Model builders link a servo to its pushrods with a lever pushed onto the output shaft. This one must serve rods in four directions, at right angles.

Interfaces, heights from the case's top face:
- Shaft: standard servo spline, 25 teeth, 5.9 mm over the tips and 5.4 at the roots, from 0.5 to 4.3 mm. Fitted by thumb, without play.
- Retaining screw: 2.5 x 6 mm, washer head 5.4 mm across, into the shaft's end, which takes up to 5.5 mm of it.
- A boss on the case, 7 mm from the axis, stands 0.7 mm high.

Duty:
- Pushrods of 1.2 mm wire, with three leverages per direction, from 9 mm or less to 12 mm or more.
- 0.22 N m at stall, either way, through any one hole.

Users trim arms they don't need with a knife. One goes with each servo: 300,000 a year.

Nylon suits a lever that is trimmed with a knife and flexes rather than snaps, and moulding forms the fine spline directly.

The socket is 3.3 mm deep and 0.03 mm under the spline: tight enough to remove play, yet a thumb can push it on. A 1.0 mm web above it takes the screw, whose head sits in a 5.8 mm recess. That leaves 5 mm of thread for the shaft.

The arms start 2.7 mm up the hub, so they pass well over the boss. Their 1.4 mm holes lie at 8, 11 and 14 mm. The outer hole sees 0.22 / 0.014 = 16 N. At the hub's edge, 9.8 mm inward, the arm is 6.6 mm wide and 1.9 thick: 154 N mm / 13.7 mm³ = 11 MPa, which is low for nylon. The bending falls off outward, so the arms taper from 7.4 to 4.6 mm. Radii of 1.5 mm join them.

The model, in build123d:

```python
"""Cross horn. Z = 0 is the hub's lower end, 1.0 mm above the case's top face when the horn is fitted."""

from math import cos, pi, radians, sin
from build123d import *

EDGE_R = 0.5
LEAD_IN = 0.3
SPLINE_D = 5.9
SPLINE_TEETH, SPLINE_ROOT_D = 25, 5.4
HORN_HUB_D, HORN_H, HORN_PLATE_Z, HORN_PLATE_T = 8.4, 5.5, 2.7, 1.9
HORN_SOCKET_DEPTH, HORN_WEB, HORN_SCREW_HOLE = 3.3, 1.0, 2.7
HORN_GRIP = 0.03  # the socket is this much under the spline, for a thumb's push
HORN_RECESS_D = 5.8
DISC_D = 35.0
GUIDE_W = 0.4
GUIDE_DEPTH = 0.1
INDEX_ANGLE = -47
ARM_R, ARM_ROOT_W, ARM_TIP_W = 16.5, 7.4, 4.6
LINK_HOLE_D, LINK_RADII = 1.4, (8.0, 11.0, 14.0)
ON_BASE = (Align.CENTER, Align.CENTER, Align.MIN)


def level(z):
    return Plane.XY.offset(z)


def polar(radius, angle):
    return radius * cos(angle), radius * sin(angle)


def spline_outline(grip=0.0):
    """The serration of the output shaft, or less its grip that of a horn's socket."""
    step = 2 * pi / SPLINE_TEETH
    tooth = [(SPLINE_ROOT_D, -0.4), (SPLINE_D, -0.12), (SPLINE_D, 0.12), (SPLINE_ROOT_D, 0.4)]
    with BuildSketch() as outline:
        Polygon(*[polar((d - grip) / 2, (k + part) * step) for k in range(SPLINE_TEETH) for d, part in tooth], align=None)
    return outline.sketch


def edges_at(part, z):
    return part.edges().filter_by_position(Axis.Z, z - 0.001, z + 0.001).filter_by(Plane.XY)


def horn(plate, link_holes=(), guides=()):
    """A plate on the hub that all horns share: splined socket below, recess for the screw above."""
    face = HORN_PLATE_Z + HORN_PLATE_T
    with BuildPart() as piece:
        with BuildSketch(level(HORN_PLATE_Z)):
            add(plate)
            if link_holes:
                with Locations(*link_holes):
                    Circle(LINK_HOLE_D / 2, mode=Mode.SUBTRACT)
        extrude(amount=HORN_PLATE_T)
        fillet(piece.faces().sort_by(Axis.Z)[-1].outer_wire().edges(), LEAD_IN)
        Cylinder(HORN_HUB_D / 2, HORN_H, align=ON_BASE)
        fillet(edges_at(piece, HORN_H), LEAD_IN)
        for radius in guides:
            with BuildSketch(Plane.XZ):
                Polygon((radius - GUIDE_W / 2, face), (radius, face - GUIDE_DEPTH), (radius + GUIDE_W / 2, face), align=None)
            revolve(axis=Axis.Z, mode=Mode.SUBTRACT)
        if guides:
            with BuildSketch(Plane((*polar(guides[0], radians(INDEX_ANGLE)), face), x_dir=(0, 0, 1), z_dir=polar(1, radians(INDEX_ANGLE)))):
                Polygon((-GUIDE_DEPTH / 2, 0), (0, -GUIDE_W / 4), (0, GUIDE_W / 4), align=None)
            extrude(amount=DISC_D / 2 - guides[0], mode=Mode.SUBTRACT)
        extrude(spline_outline(HORN_GRIP), HORN_SOCKET_DEPTH, dir=(0, 0, 1), mode=Mode.SUBTRACT)
        Cone(SPLINE_D / 2 + 0.2, SPLINE_ROOT_D / 2 - 0.1, 0.55, align=ON_BASE, mode=Mode.SUBTRACT)
        with Locations((0, 0, HORN_H)):
            CounterBoreHole(HORN_SCREW_HOLE / 2, HORN_RECESS_D / 2, HORN_H - HORN_SOCKET_DEPTH - HORN_WEB)
    return piece.part


arms = 4

tip = ARM_R - ARM_TIP_W / 2
with BuildSketch() as arm:
    with BuildLine():
        Polyline((tip, -ARM_TIP_W / 2), (0, -ARM_ROOT_W / 2), (0, ARM_ROOT_W / 2), (tip, ARM_TIP_W / 2))
        TangentArc((tip, ARM_TIP_W / 2), (tip, -ARM_TIP_W / 2), tangent=(tip, (ARM_TIP_W - ARM_ROOT_W) / 2))
    make_face()
with BuildSketch() as plate:
    with PolarLocations(0, arms):
        add(arm.sketch)
    Circle(HORN_HUB_D / 2 + EDGE_R)
    fillet([v for v in plate.vertices() if Vector(v).length < ARM_R / 2], 1.5)

result = horn(plate.sketch, [polar(r, 2 * pi * k / arms) for r in LINK_RADII for k in range(arms)])
```
